Inside a tiller's gearbox, one short shaft takes drive from a bevel wheel and passes it to a spur pinion beside it. Design that shaft; 60 a year.

Measure from the middle of the pinion. The pinion is 44 mm wide and has a 95 mm pitch circle. The bevel wheel's hub runs from 22 to 70 mm on the right. It is a bought wheel with an involute splined bore, module 2, 21 teeth, of 20 degrees pressure angle and full gear depth: 38.4 mm inside and 46.4 mm across its grooves. The pinion is broached to match. Taper roller bearings of 35 mm bore and 18 mm width have their inner faces 72 mm each side. A 2 mm shim on the right and a 50 mm spacer on the left fill the gaps. The bearing caps' floors are 94 mm from the middle.

It carries 619 N m at 340 rpm, with shock from stones, in gear oil. The pinion's tooth force is 13.9 kN across the shaft.

One splined collar serves both gears, so the torque goes straight from wheel to pinion and the bearing seats carry only bending. Keys would weaken the shaft and wear under shock.

The collar is 46 mm over its teeth, from 22 mm left to 70 mm right, level with the gears' outer faces. The spline roots are 37 mm in diameter and the bearing seats 35 mm, so the hob runs out freely over either seat and needs no relief groove.

At the 37 mm root, 619 N m gives 62 MPa in torsion. The 13.9 kN force at the middle of a 162 mm span gives 563 N m, or 113 MPa in bending. The bevel wheel adds some, still modest for 42CrMo4.

The blank is turned, hobbed and hardened, then the seats are ground to a light press fit. The shaft ends 91 mm each side: 1 mm past the cones and 3 mm short of the caps.

CAD program (build123d, mm):

```python
"""Cross shaft. Both gears sit on its splined collar."""

from math import acos, atan2, cos, degrees, hypot, pi, radians, sin, sqrt, tan
from build123d import *

UP = (0, 0, 1)


def polar(radius, angle, centre=(0, 0)):
    return centre[0] + radius * cos(radians(angle)), centre[1] + radius * sin(radians(angle))


B32007 = (35, 62, 18)
TIGHT = 0.03
GEAR_W = 44
SPLINE_M = 2
CROSS_SPLINES = 21
HEAD_SEAT = (88, 112)
SHIM_T = 2
WHEEL_BACK = HEAD_SEAT[0] - 16 - SHIM_T


def outline(*points):
    """A face on XY through points (x, y). A third number rounds that corner; a negative one chamfers it."""
    spots, runs = [Vector(p[0], p[1]) for p in points], []
    for k, (p, spot) in enumerate(zip(points, spots)):
        size = p[2] if len(p) > 2 else 0
        a, b = (spots[k - 1] - spot).normalized(), (spots[(k + 1) % len(spots)] - spot).normalized()
        half = radians(a.get_angle(b)) / 2
        if size > 0:
            runs.append([spot + a * (size / tan(half)), spot + (a + b).normalized() * (size / sin(half) - size), spot + b * (size / tan(half))])
        else:
            runs.append([spot - a * size, spot - b * size] if size else [spot])
    edges = []
    for run, following in zip(runs, runs[1:] + runs[:1]):
        if len(run) > 1:
            edges.append(Edge.make_three_point_arc(*run) if len(run) == 3 else Edge.make_line(*run))
        if (run[-1] - following[0]).length > 1e-6:
            edges.append(Edge.make_line(run[-1], following[0]))
    face = Face(Wire(edges))
    return face if face.normal_at().Z > 0 else -face


def section(*points):
    """The half section (r, z) of a turned piece."""
    return Plane.XZ * outline(*points)


def tooth_flank(module, teeth, backlash, addendum=1):
    """(radius, half angle in degrees) up an involute tooth of 20 degrees, from the base circle, or a module below the pitch circle if that is higher, to the tip."""
    pitch = module * teeth / 2
    base, involute = pitch * cos(radians(20)), lambda angle: tan(angle) - angle
    start = max(base, pitch - module)
    radii = [start + (pitch + addendum * module - start) * f for f in (0, 0.1, 0.3, 0.6, 1)]
    return [(r, degrees((pi * module / 2 - backlash) / (2 * pitch) + involute(radians(20)) - involute(acos(base / r)))) for r in radii]


def spur_outline(module, teeth, backlash=0, addendum=1):
    """Teeth about the origin, with one on the x axis."""
    flank, root, step, edges = tooth_flank(module, teeth, backlash, addendum), module * (teeth / 2 - 1.25), 360 / teeth, []
    pitch, corner = module * teeth / 2, pi * module / 4 + backlash / 2 - 1.25 * module * tan(radians(20))
    rolled = lambda run, blunt: (hypot(root, run), step / 2 - degrees((corner - blunt - run) / pitch + atan2(run, root)))  # the path of the hob's blunt corner
    foot, fillet_middle = rolled(0, 0.11 * module), rolled(0.55 * sqrt(flank[0][0] ** 2 - root**2), 0.03 * module)
    for k in range(teeth):
        up, down = ([polar(r, k * step + s * angle) for r, angle in (foot, fillet_middle, *flank)] for s in (-1, 1))
        for side in (up, down):
            edges += [Edge.make_three_point_arc(*side[:3]), Edge.make_spline([Vector(p) for p in side[2:]])]
        edges += [Edge.make_three_point_arc(up[-1], polar(flank[-1][0], k * step), down[-1]), Edge.make_line(down[0], polar(root, (k + 1) * step - foot[1]))]
    return Face(Wire(edges))


def spline_radii(teeth):
    """A shaft's radii over its splines and in a relief beside them, which this shaft doesn't need, and the bore of its hub."""
    return [SPLINE_M * (teeth / 2 + rise) for rise in (1, -1.3, -0.9)]


def shaft_splines(teeth, start, end):
    """Cuts the gaps between the splines of a shaft along z, in the open part."""
    gaps = Face(Wire.make_circle(SPLINE_M * teeth), [spur_outline(SPLINE_M, teeth).outer_wire()])
    extrude(Pos(0, 0, start) * gaps, amount=end - start, dir=UP, mode=Mode.SUBTRACT)


blank = False

end, radius, collar = HEAD_SEAT[0] + 3, (B32007[0] + TIGHT) / 2, spline_radii(CROSS_SPLINES)[0]
with BuildPart() as shaft:
    revolve(section((0, -end), (radius, -end, -1), (radius, -GEAR_W / 2), (collar, -GEAR_W / 2, -1), (collar, WHEEL_BACK, -1), (radius, WHEEL_BACK), (radius, end, -1), (0, end)), Axis.Z)
    if not blank:
        shaft_splines(CROSS_SPLINES, -GEAR_W / 2, WHEEL_BACK)

result = shaft.part
```
